Airtight tub for the dust bag of a robot vacuum's station; it also carries the lid. Datum: station's centre on the floor, y to the front; mm.

- Hangs in a shell: ledge at z 330, rim 247 × 198 inside, ledge opening 232 × 183, bowed sides. A finger hollow, 64 wide, cuts in to y 89.5, with its wall to y 87.
- Stands on posts at z 182: (±80, −52), (±72, 58), 2.9 screws.
- Dust pipe from below: 36 outside, 32 bore, at (−78, 0), ending at z 182. Over it a standpipe, with a foot of 46 × 60 (x × y), is glued on the tub's floor and leads up to the bag.
- Motor intake: 36, at (12, 0); three screen screws on radius 36, at 0° and ±120°. The screen is 80 across and stands 13 above the tub's floor.
- Ozone nozzle 3.3 at (10, −73); cable way 11 at (−86, 39).
- Bag: 151 × 150 × 131 high; air must leave it all round.
- Lid: six forks, 3.2 wide, 10 apart, 3.2 bore, axis y −93.5, z 340.7; opens 95°. 6 N at its edge tips the station.
- 60,000 a year.

One ABS injection moulding makes tub, flange and hinge, so there are few joints to leak. The walls are about 3 mm thick, the floor and flange 2.5. The flange lies on the shell's ledge, and its upper face takes the lid's gasket.

A suction bag would lie flat over the intake and choke it. The screen holds it off the intake itself. From 43 mm out, ten ribs, 7 mm high, radiate round the intake and hold the bag off the floor, so air leaves it on all sides; their ring is open toward the standpipe, to clear its foot. The dust pipe plugs into a socket 6 mm deep under the floor.

The lid's forks need a bar to clip on. Seven necks, 6.2 mm wide, carry a moulded bar of 3 mm and leave 3.8 mm gaps for the 3.2 mm forks. The necks are bent, so the lid's rim can swing in under the bar. A gusset under each leads its load into the wall. An opening in the flange below lets the mould form the bar's underside without a slide.

Strength at the 6 N tipping load is to be tested.

The part in CadQuery (millimetres):

```python
"""Bag chamber."""

from math import atan2, cos, degrees, radians, sin, tan
import cadquery as cq


def both(*points):
    """Each point, and its twin on the left."""
    return [(s * x, y) for x, y in points for s in (1, -1)]


def polar(r, angle, about=(0, 0)):
    return about[0] + r * cos(radians(angle)), about[1] + r * sin(radians(angle))


DRAFT = 0.6
ROOT = 0.5
SHUT_OFF = 3  # degrees, on an edge along which the mould's halves shut on each other
CLEAR = 3.2
ST_W, ST_D, ST_H, ST_CORNER, ST_SIDE_R, ST_FRONT_R = 260, 211, 347, 62, 375, 600
ST_CORNER_AT = (65.5, 39.5)
LID_EDGE = 6.8
ST_WALL = 2.5
ST_LEDGE = 330
BAG_FLOOR = 182
FLANGE_TOP = ST_LEDGE + ST_WALL
TALL_POSTS = both((80, -52), (72, 58))
RISER_AT, RISER_D = (-78, 0), 36
VAC_AT = (12, 0)
SCREEN_SCREWS = [polar(36, a, VAC_AT) for a in (0, 120, 240)]
HINGE_Y = -93.5
HINGE_Z = 340.7
NECK_W = 6.2
KNUCKLE_PITCH = 10
NECKS = [KNUCKLE_PITCH * k for k in range(-3, 4)]
SCOOP_W = 64
SCOOP_DEPTH = 16
HINGE_X = NECKS[-1] + NECK_W / 2
BAG_WAY = (-86, 39)
OZONE_WAY = (10, -73)
ST_COVE = ST_WALL / 2


def level(z):
    return cq.Workplane("XY", origin=(0, 0, z))


def plan(inset, z):
    """The station's outline: four corners between bowed sides."""
    x, y = ST_CORNER_AT
    side, front = degrees(atan2(y, x - ST_W / 2 + ST_SIDE_R)), degrees(atan2(y - ST_D / 2 + ST_FRONT_R, x))
    a, mid, b = [polar(ST_CORNER - inset, turn, ST_CORNER_AT) for turn in (side, (side + front) / 2, front)]
    w, d = ST_W / 2 - inset, ST_D / 2 - inset
    return (
        level(z)
        .moveTo(a[0], -a[1])
        .threePointArc((w, 0), a)
        .threePointArc(mid, b)
        .threePointArc((0, d), (-b[0], b[1]))
        .threePointArc((-mid[0], mid[1]), (-a[0], a[1]))
        .threePointArc((-w, 0), (-a[0], -a[1]))
        .threePointArc((-mid[0], -mid[1]), (-b[0], -b[1]))
        .threePointArc((0, -d), (b[0], -b[1]))
        .threePointArc((mid[0], -mid[1]), (a[0], -a[1]))
        .close()
    )


def tub(inset, top, bottom):
    """A solid with the station's outline, drafted so that it grows thinner toward the bottom."""
    low = plan(inset + (top - bottom) * tan(radians(DRAFT)), bottom).val()
    return cq.Workplane(obj=cq.Solid.makeLoft([low, plan(inset, top).val()], True))


def scoop(grow=0):
    """A hollow in the front, in which the fingers get under the lid's edge."""
    return (
        cq.Workplane("XY", origin=(0, ST_D / 2 - SCOOP_DEPTH - grow, ST_LEDGE))
        .box(SCOOP_W + 2 * grow, SCOOP_DEPTH + grow + 30, ST_WALL, centered=(True, False, False))
        .edges("|Z")
        .fillet(10 + grow)
    )


def hinge_window():
    """An opening in the chamber's flange, through which the mould reaches the underside of the hinge."""
    return (
        cq.Workplane("XY", origin=(0, HINGE_Y + 0.6, ST_LEDGE))
        .rect(2 * (HINGE_X + 0.7), 5.8)
        .extrude(ST_WALL, taper=SHUT_OFF)
    )


floor = BAG_FLOOR + ST_WALL
foot = FLANGE_TOP - HINGE_Z

flange = (
    plan(LID_EDGE + 0.1, ST_LEDGE)
    .extrude(ST_WALL)
    .faces("<Z")
    .edges()
    .chamfer(ST_COVE)  # clears the corner of the shell's ledge
)
body = flange.union(tub(21, ST_LEDGE, BAG_FLOOR))
body = body.edges(
    cq.selectors.BoxSelector((-110, -86, ST_LEDGE - 0.5), (110, 86, ST_LEDGE + 0.5), boundingbox=True)
).fillet(ST_COVE)
body = body.faces("<Z").edges().fillet(ST_COVE + ST_WALL)
body = body.cut(scoop(0.1))

# Swan necks carry the hinge bar: the lid's rim swings in under them. A gusset under each takes its load to the wall.
necks = (
    cq.Workplane("YZ", origin=(0, HINGE_Y, HINGE_Z))
    .moveTo(0, -1.55)
    .lineTo(2.9, -1.8)
    .lineTo(3.3, foot)
    .lineTo(7.6, foot)
    .lineTo(7.1, -0.4)
    .lineTo(5.4, -0.4)
    .lineTo(3, 1.8)
    .lineTo(0, 1.55)
    .threePointArc((-1.55, 0), (0, -1.55))
    .close()
    .extrude(2 * HINGE_X, both=True)
    .intersect(
        cq.Workplane("XY", origin=(0, HINGE_Y, FLANGE_TOP))
        .rarray(KNUCKLE_PITCH, 1, len(NECKS), 1)
        .rect(NECK_W, 30)
        .extrude(ST_H - FLANGE_TOP, taper=DRAFT)
    )
)
gussets = (
    cq.Workplane("YZ")
    .polyline([(HINGE_Y + 3.7, ST_LEDGE), (HINGE_Y + 10, ST_LEDGE), (HINGE_Y + 10, ST_LEDGE - 14)])
    .close()
    .extrude(2 * HINGE_X, both=True)
    .intersect(
        cq.Workplane("XY", origin=(0, HINGE_Y, ST_LEDGE))
        .rarray(KNUCKLE_PITCH, 1, len(NECKS), 1)
        .rect(2, 30)
        .extrude(-14, taper=DRAFT)
    )
)
body = body.union(necks).union(gussets)

body = body.cut(tub(24, FLANGE_TOP, floor).faces("<Z").edges().fillet(ST_COVE))
body = body.cut(hinge_window())
hinge_bar = cq.Workplane("YZ", origin=(0, HINGE_Y, HINGE_Z)).circle(1.5).extrude(NECKS[-1], both=True)
body = body.union(hinge_bar)

# Ribs keep the bag off the floor, so that the air leaves it all round
ribs = (
    cq.Workplane("XY", origin=(*VAC_AT, floor))
    .polarArray(56, -135, 270, 10)
    .rect(26, 1.6)
    .extrude(7, taper=DRAFT)
)
riser = level(BAG_FLOOR).moveTo(*RISER_AT).circle((RISER_D + 7) / 2).extrude(-6, taper=DRAFT)
body = body.union(ribs).union(riser)
rib_roots = cq.selectors.BoxSelector(
    (VAC_AT[0] - 71, -71, floor - 0.5), (VAC_AT[0] + 71, 71, floor + 0.5), boundingbox=True
)
riser_root = cq.selectors.BoxSelector(
    (RISER_AT[0] - 22, -22, BAG_FLOOR - 0.5), (RISER_AT[0] + 22, 22, BAG_FLOOR + 0.5), boundingbox=True
)
body = body.edges(rib_roots + riser_root).fillet(ROOT)

body = body.cut(
    level(BAG_FLOOR - 6).moveTo(*RISER_AT).circle((RISER_D + 0.25) / 2).extrude(6, taper=DRAFT)
)
holes = (
    level(BAG_FLOOR)
    .pushPoints([RISER_AT])
    .circle((RISER_D - 4) / 2)
    .pushPoints([VAC_AT])
    .circle(36 / 2)
    .pushPoints(TALL_POSTS + SCREEN_SCREWS)
    .circle(CLEAR / 2)
    .pushPoints([OZONE_WAY])
    .circle(6 / 2)
    .pushPoints([BAG_WAY])
    .circle(11 / 2)
    .extrude(ST_WALL)
)
result = body.cut(holes)
```
